- Holds one robot sanding tool, hung by its coupling, while the robot is away.
- Datum: axis of the parked tool, top face; x toward the open end.
- Coupling: Ø75 cut to 63 square. It enters along x, is lowered at x = -8, then moves to x = 0.
- During entry, other parts of the tool pass 8.5 mm below the top face. Along y = 0 they are notched 5 mm deeper, for the head of the release pin's screw, which reaches 9 mm down.
- Four support tabs, 14.8 long and 3 thick, centred at x = ±15, y = ±40.5, reaching out to 44.2. They step down at 34.9. Two M3 screws each, along x: 7 apart at +y, 8 apart at -y.
- Release pin at x = -46: spigot Ø4.96 × 4, M3 screw from below; 100 N along x.
- Stand, at x = -79: two M6 screws 54 apart, two 6 mm dowels 80 apart.
- Ø4 presence sensor at x = 4, aimed along y, 3 below the top.
- Tool weight 21 N. As the robot joins the parked tool, spring contacts at x = 87 press it down with 17 N. Dusty cell. 300 a year.

The load is small, so the parts that pass beneath and the tabs set the thickness. 6 mm stays inside the 8.5 mm of room and leaves 3 mm of thread under the 3 mm tab pockets.

It is milled from 6061-T6: slot, pockets and upright holes in one set-up, so that tabs, release pin and dowels keep their places to each other. Black anodising follows.

The slot is 70 mm wide, which gives the tabs' step 0.1 mm of play. Its root corners follow a 41 mm radius about x = -8, where the coupling comes down, and so clear its 37.5 mm corners by about 3 mm.

The worst case is the whole 21 N on one front tab as the robot joins the tool. The contacts' 17 N, 102 mm ahead of the rear tabs, then adds 17 × 102 / 30 = 58 N there, if the robot does nothing to keep the tool level. At the rear tab's outer screw that is 79 × 34 = 2686 N mm. Counting only 12 × 3 mm of section gives 149 MPa, a little over half of the 276 MPa yield.

The pin's seat is 4.5 mm deep and leaves 1.5 mm for its screw to clamp. The sensor's bore passes between two pockets, and a hole from the prong's tip takes an M3 set screw to clamp the sensor.

The part in CadQuery (millimetres):

```python
"""Fork plate."""

import cadquery as cq

SIDES = (1, -1)
EDGE = 0.4  # chamfer of milled edges
CLEAR = {3: 3.4, 5: 5.5, 6: 6.6}  # clearance holes
FOOT_FLATS = 58
DOWEL_D = 6
TAB_PITCH = 30
HOOKS = [-TAB_PITCH / 2, TAB_PITCH / 2]
FORK_W, FORK_T, FORK_BACK, FORK_TIP, FORK_CORNER = 100, 6, -93, 24.5, 3
FORK_SLOT, FORK_ROOT, FORK_ROOT_R, FORK_MOUTH_R, FORK_BLEND = 70, -42, 41, 1.5, 8
FORK_BOLTS = [(-79, side * 27) for side in SIDES]
FORK_DOWELS = [(-79, side * 40) for side in SIDES]
FORK_PIN_AT = (-46, 0)
FORK_PIN_D = 5
FORK_SEAT_H = 4.5
SENSOR_X, SENSOR_D, SENSOR_CLAMP_Y = 4, 4, 46.8
SENSOR_CLAMP_D, SENSOR_CLAMP_L = 3.2, 12  # clears a set screw as far as its thread, which runs into the sensor's bore
TAB_Y, TAB_L, TAB_T, TAB_BACK, TAB_CORNER, TAB_PLAY = 40.5, 14.8, 3, 3.7, 3, 0.1
TAB_SCREW_PITCH = {1: 7, -1: 8}  # differs by prong
LUG_FACE = FOOT_FLATS / 2 + 0.2 - TAB_Y
PARK = 8

TAB_SCREWS = [(x + end * TAB_SCREW_PITCH[side] / 2, side * TAB_Y) for side in SIDES for x in HOOKS for end in SIDES]


def fork_slot():
    # the slot's root follows the coupling where this is lowered in
    coupling = (
        cq.Workplane("XY")
        .moveTo(-PARK, 0)
        .circle(FORK_ROOT_R)
        .extrude(-FORK_T)
        .union(
            cq.Workplane("XY")
            .box(FORK_W, FORK_W, FORK_T, centered=(False, True, False))
            .translate((-PARK, 0, -FORK_T))
        )
    )
    return (
        cq.Workplane("XY")
        .box(FORK_W, FORK_SLOT, FORK_T, centered=(False, True, False))
        .translate((FORK_ROOT, 0, -FORK_T))
        .intersect(coupling)
        .edges("|Z and (not >X)")
        .fillet(FORK_BLEND)
    )


def tab_seat():
    """The pocket for a tab, in the tab's coordinates; open toward the slot."""
    half, back, radius = TAB_L / 2 + TAB_PLAY, TAB_BACK + TAB_PLAY, TAB_CORNER
    return (
        cq.Workplane("XY")
        .box(2 * half, back - LUG_FACE, TAB_T, centered=(True, False, False))
        .translate((0, LUG_FACE, -TAB_T))
        .edges("|Z and >Y")
        .fillet(radius)
    )


mouth = cq.selectors.BoxSelector(
    (FORK_TIP - 1, -FORK_SLOT / 2 - 1, -FORK_T),
    (FORK_TIP + 1, FORK_SLOT / 2 + 1, 0),
)

fork = (
    cq.Workplane("XY")
    .box(FORK_TIP - FORK_BACK, FORK_W, FORK_T, centered=(False, True, False))
    .translate((FORK_BACK, 0, -FORK_T))
    .edges("|Z")
    .fillet(FORK_CORNER)
    .cut(fork_slot())
    .edges("|Z")
    .edges(mouth)
    .fillet(FORK_MOUTH_R)
    .faces("|Z")
    .edges()
    .chamfer(EDGE)
)

seat = tab_seat()
for side in SIDES:
    turned = seat.rotate((0, 0, 0), (0, 0, 1), 90 - 90 * side)
    for x in HOOKS:
        fork = fork.cut(turned.translate((x, side * TAB_Y, 0)))

top = cq.Workplane("XY")
fork = fork.copyWorkplane(top).pushPoints(TAB_SCREWS).hole(3)
fork = fork.copyWorkplane(top).pushPoints(FORK_BOLTS).hole(CLEAR[6])
fork = fork.copyWorkplane(top).pushPoints(FORK_DOWELS).hole(DOWEL_D)
fork = fork.copyWorkplane(top).pushPoints([FORK_PIN_AT]).cboreHole(CLEAR[3], FORK_PIN_D, FORK_SEAT_H)

sensor = cq.Workplane("XZ").moveTo(SENSOR_X, -FORK_T / 2).circle(SENSOR_D / 2).extrude(-FORK_W)
fork = fork.cut(sensor)

tip = cq.Workplane("YZ", origin=(FORK_TIP, SENSOR_CLAMP_Y, -FORK_T / 2))
fork = (
    fork.copyWorkplane(tip)
    .pushPoints([(0, 0)])
    .cboreHole(3, SENSOR_CLAMP_D, SENSOR_CLAMP_L, FORK_TIP - SENSOR_X)
)

result = fork
```
